- Double gear that takes the motor's speed down 5:1 in a steering servo and passes it on.
- Turns on a fixed steel pin, 1.515 mm. Height 0 is the pad it stands on.
- Input: brass pinion, 10 teeth, module 0.3, shift +0.4, 9 mm away, from -1.0 to 1.3 mm high.
- Output: steel wheel on the motor's axis, 48 teeth, module 0.3, shift -0.4, with teeth 0.11 mm thinner than nominal, from 1.35 to 3.55 mm high.
- Another gear stands on its top at 3.55 mm.
- A fixed boss, 3.7 mm across, hangs over the motor's axis from 1.6 mm up.
- 2,600 rpm free; 7.3 N at the output teeth at stall.
- Greased; 100,000 a year, for a cheap product.

At 7.3 N on a 2.2 mm face of module 0.3, the small teeth see 11 MPa before their form factor. Acetal bears that, runs quietly on brass and comes out of the mould with both rows of teeth finished.

The wheel has 50 teeth and is 1 mm thick. That leaves 0.35 mm to the steel wheel above it, and lets its rim pass under the fixed boss.

The pinion has 12 teeth, as 2 x 9 / 0.3 - 48 requires, shifted out by 0.4 against undercut. Its teeth are 0.06 mm thicker than nominal. The steel wheel's thin teeth leave room for that, and the plastic is the weaker side. It runs up to 3.55 mm, where its end face carries the next gear.

A moulded bore would scatter too much for the mesh, so it is moulded small and drilled to 1.55 mm in a nest on the teeth. That gives 0.035 mm of play on the pin.

The model, in build123d:

```python
"""First gear."""

import math
from functools import cache
from build123d import *

SMALL_LEAD = 0.2
EDGE = 0.1
WHEEL_GAP = 0.35  # between wheels that overlap, more than their end play
STAGES = [(0.3, 10, 50, 0.4, 1), (0.3, 12, 48, 0.4, 2.2), (0.3, 12, 48, 0.4, 1.6), (0.4, 13, 42, 0.4, 3)]
PRESSURE_ANGLE, BACKLASH = 20, 0.05  # the backlash comes off the wheels
THICKER = (0, 0.06, 0, 0)  # by stage: the acetal pinion's teeth gain what its steel wheel's lose
FACES = [stage[-1] for stage in STAGES]
WHEEL_1_Z = 23.5  # undersides of the gears
WHEEL_2_Z = WHEEL_1_Z + FACES[0] + WHEEL_GAP
GEAR_3_Z = WHEEL_2_Z + FACES[1]
GEAR_BORE = 1.55


def polar(radius, angle):
    return radius * math.cos(angle), radius * math.sin(angle)


def turned(*points, x=0, y=0):
    """A round solid through (diameter, height) points, about an upright axis."""
    with BuildPart() as solid:
        with BuildSketch(Plane.XZ):
            Polygon((0, points[0][1]), *[(d / 2, z) for d, z in points if d], (0, points[-1][1]), align=None)
        revolve(axis=Axis.Z)
    return Pos(x, y) * solid.part


def bore(d, bottom, top, lead=SMALL_LEAD, x=0):
    """A bore with a lead-in at each end."""
    return turned((d + 2 * lead, bottom), (d, bottom + lead), (d, top - lead), (d + 2 * lead, top), x=x)


def tip_radius(stage, wheel):
    module, pinion_teeth, wheel_teeth, shift, _ = STAGES[stage]
    return module * (wheel_teeth / 2 + 1 - shift if wheel else pinion_teeth / 2 + 1 + shift)


def teeth(stage, wheel, toward, z=0):
    """Involute outline with round roots. A pinion points a tooth toward its mate, and a wheel a gap."""
    module, pinion_teeth, wheel_teeth, shift, _ = STAGES[stage]
    count, shift = (wheel_teeth, -shift) if wheel else (pinion_teeth, shift)
    alpha, pitch, step = math.radians(PRESSURE_ANGLE), module * count / 2, 2 * math.pi / count
    base, tip = pitch * math.cos(alpha), tip_radius(stage, wheel)
    root = tip - 2.25 * module
    form = max(base, root + 0.25 * module)
    thickness = module * (math.pi / 2 + 2 * shift * math.tan(alpha)) + (-BACKLASH - THICKER[stage] if wheel else THICKER[stage])

    def half_angle(radius):
        roll = math.acos(base / radius)
        return thickness / (2 * pitch) + math.tan(alpha) - alpha - math.tan(roll) + roll

    radii = [form + (tip - form) * k / 4 for k in range(5)]
    rising, falling = ([polar(r, side * half_angle(r)) for r in radii] for side in (-1, 1))
    with BuildLine() as tooth:
        Spline(*rising)
        ThreePointArc(rising[-1], (tip, 0), falling[-1])
        Spline(*falling[::-1])
        ThreePointArc(falling[0], polar(root, step / 2), polar(form, step - half_angle(form)))
    turns = [toward + (k + wheel / 2) * 360 / count for k in range(count)]
    return Plane.XY.offset(z) * Face(Wire([edge.rotate(Axis.Z, turn) for turn in turns for edge in tooth.edges()]))


@cache
def make_first_gear(stock=0):
    """The blank has stock in its bore, which is drilled to size."""
    top = GEAR_3_Z - WHEEL_1_Z
    with BuildPart() as gear:
        extrude(teeth(0, wheel=True, toward=180), FACES[0])
        extrude(teeth(1, wheel=False, toward=180, z=FACES[0]), top - FACES[0])
        add(bore(GEAR_BORE - 2 * stock, 0, top, EDGE + stock), mode=Mode.SUBTRACT)
    return gear.part


result = make_first_gear()
```
